A spring can on a robot's shoulder is open at its rear end. This opening needs a removable lid. All positions are from the can's axis.

- The can's end plate is flat, with a 180 mm round opening.
- Four M10 threads on a 234 mm circle, at 45° to the upright. The plate is 15 mm thick.
- The plate's nearest edges are 145 mm from the axis. Heads of other screws begin at 156 mm.
- Moving parts come within 19 mm of the plate's outer face. They never press on the lid, but the lid must not be pushed into them: allow for a 1 kN push at its middle.
- Before the rod is pinned or freed, the lid comes off and jack screws use the same four threads.
- Dust and coolant spray. 400 a year.

No spring force reaches this lid, so a flat disc will do. I cut it by laser from 4 mm S235 plate and powder coat it.

Its diameter is 274 mm. That overlaps the opening by 47 mm all round, stays 8 mm inside the plate's nearest edges and clears the other screw heads. Four 11 mm holes on the 234 mm circle take M10 screws, with 14.5 mm of metal outside each.

For the push, I treat the disc as supported at the edge of the 180 mm opening. With 1 kN at its middle, 4 mm steel bends 0.3 mm, against 19 mm of free room. A dished or ribbed lid would need a press tool and gain nothing here. The flat face also seals with a thin film of sealant, and is easily wiped clean when the lid has been off for the jack screws.

The model, in build123d:

```python
"""Balancer lid."""

import math
from build123d import *

CLEARANCE = {3: 3.4, 4: 4.5, 5: 5.5, 6: 6.6, 8: 9, 10: 11, 12: 13.5, 16: 17.5}
CAN_HALF = 140
CAN_LID = 4
CUT = Mode.SUBTRACT
CENTRE = ((0, 0),)


def polar(r, angle):
    return r * math.cos(math.radians(angle)), r * math.sin(math.radians(angle))


def ring(circle, count, start=0):
    return tuple(polar(circle / 2, start + 360 * k / count) for k in range(count))


def discs(d, spots=CENTRE):
    with BuildSketch() as sketch:
        with Locations(*spots):
            Circle(d / 2)
    return sketch.sketch


LID_RING = ring(234, 4, 45)


def balancer_lid_outline():
    with BuildSketch() as lid:
        Circle(CAN_HALF - 3)
        add(discs(CLEARANCE[10], LID_RING), mode=CUT)
    return lid.sketch


with BuildPart() as lid:
    extrude(balancer_lid_outline(), CAN_LID, dir=(0, 0, 1))

result = lid.part
```
